- Carries a suction frame's two ends and the air units of a robot tool.
- Datum: centre of the beam's back; x along it, z up, mm.
- Two side plates, each 10 thick, meet the back at x ±66, with M5 threads at z ±19 and 4 mm dowels at z ±10.
- Four round spacers of 16 diameter stand on the front at x ±192, z ±15. Their M5 screws come from behind.
- Units on the back, held by M3 screws from behind: valve block at (-44, -13) and (-21, -13), ejector at (-157, -18) and (-137, -18), junction box at (137, ±18). Two spare M3 threads at (-38, 8) and (-26, 8).
- Each end is loaded with up to 20 N at x ±192, from any side.
- The tool's mass comes off the robot's payload, so keep it light.
- Indoors. 800 a year.

A flat bar gives all the seats in two parallel faces, so I mill this from 6061, 416 x 50 x 10 mm, and anodise it. At 10 mm the M3 threads go right through with ample length, and the side plates' dowels get a full hole.

Weight matters, and the metal along the middle does little. Three slots, 21 mm high and 82, 68 and 82 mm long, take out about 124 g. They leave strips of 14.5 mm above and below, wide enough for the M3 threads of the ejector and the junction box.

The weakest section is at the middle slot. With both ends loaded across the flat, the moment stays the same from one side plate to the other, and the plates are 126 mm from the spacers. The 29 mm of metal left beside the slot give 483 mm³, so 20 x 126/483 = 5.2 MPa. At the side plates' holes, 31 mm give 517 mm³ and 4.9 MPa. Beside an outer slot it is 20 x 80/483 = 3.3 MPa. 6061-T6 yields at some 275 MPa, so the slots cost no useful strength.

The bar's ends reach 8 mm past the spacers' edges. Corners are cut 5 mm at 45 degrees, and the milled edges are broken.

The model, in FreeCAD:

```python
"""Cross beam, drawn lying on its back: the brief's z is Y here, and the front faces +Z."""

import FreeCAD as App
import Part
from FreeCAD import Vector

CLEAR = {3: 3.4, 4: 4.5, 5: 5.5, 6: 6.6, 8: 9, 16: 18}


def grid(across, along):
    return [(a, b) for a in across for b in along]


CHEEK_Y = 66
BEAM_THICK = 10
BEAM_LENGTH = 416
BEAM_HEIGHT = 50
BEAM_SCREWS, BEAM_DOWELS = grid((-CHEEK_Y, CHEEK_Y), (-19, 19)), grid((-CHEEK_Y, CHEEK_Y), (-10, 10))
BEAM_WINDOWS, WINDOW_HEIGHT = [(-143, 82), (24, 68), (143, 82)], 21
VALVE_SCREWS, EJECTOR_SCREWS, JUNCTION_SCREWS = [(-44, -13), (-21, -13)], [(-157, -18), (-137, -18)], [(137, 18), (137, -18)]
SPARE_HOLES = [(-38, 8), (-26, 8)]
CUP_Y = 192
SPACERS = grid((-CUP_Y, CUP_Y), (-15, 15))


def plate(length, height, corner, thick):
    """A centred plate with chamfered corners."""
    x, y = length / 2, height / 2
    points = [
        (-x + corner, -y), (x - corner, -y), (x, -y + corner), (x, y - corner),
        (x - corner, y), (-x + corner, y), (-x, y - corner), (-x, -y + corner),
    ]
    outline = Part.makePolygon([Vector(*p, 0) for p in points + points[:1]])
    return Part.Face(outline).extrude(Vector(0, 0, thick))


def slot(centre, length, height, thick):
    """A round-ended slot along X, length measured over the ends."""
    r = height / 2
    left, right = centre - length / 2 + r, centre + length / 2 - r
    a, b = Vector(left, -r, 0), Vector(right, -r, 0)
    c, d = Vector(right, r, 0), Vector(left, r, 0)
    outline = Part.Wire([
        Part.LineSegment(a, b).toShape(),
        Part.Arc(b, Vector(right + r, 0, 0), c).toShape(),
        Part.LineSegment(c, d).toShape(),
        Part.Arc(d, Vector(left - r, 0, 0), a).toShape(),
    ])
    return Part.Face(outline).extrude(Vector(0, 0, thick))


def holes(places, diameter, depth):
    return [Part.makeCylinder(diameter / 2, depth, Vector(x, y, 0)) for x, y in places]


beam = plate(BEAM_LENGTH, BEAM_HEIGHT, 5, BEAM_THICK)
cuts = [slot(centre, length, WINDOW_HEIGHT, BEAM_THICK) for centre, length in BEAM_WINDOWS]
cuts += holes(BEAM_SCREWS + SPACERS, CLEAR[5], BEAM_THICK)
cuts += holes(BEAM_DOWELS, 4, BEAM_THICK)
cuts += holes(VALVE_SCREWS + EJECTOR_SCREWS + JUNCTION_SCREWS + SPARE_HOLES, 3, BEAM_THICK)

result = beam.cut(cuts)
Part.show(result)
```
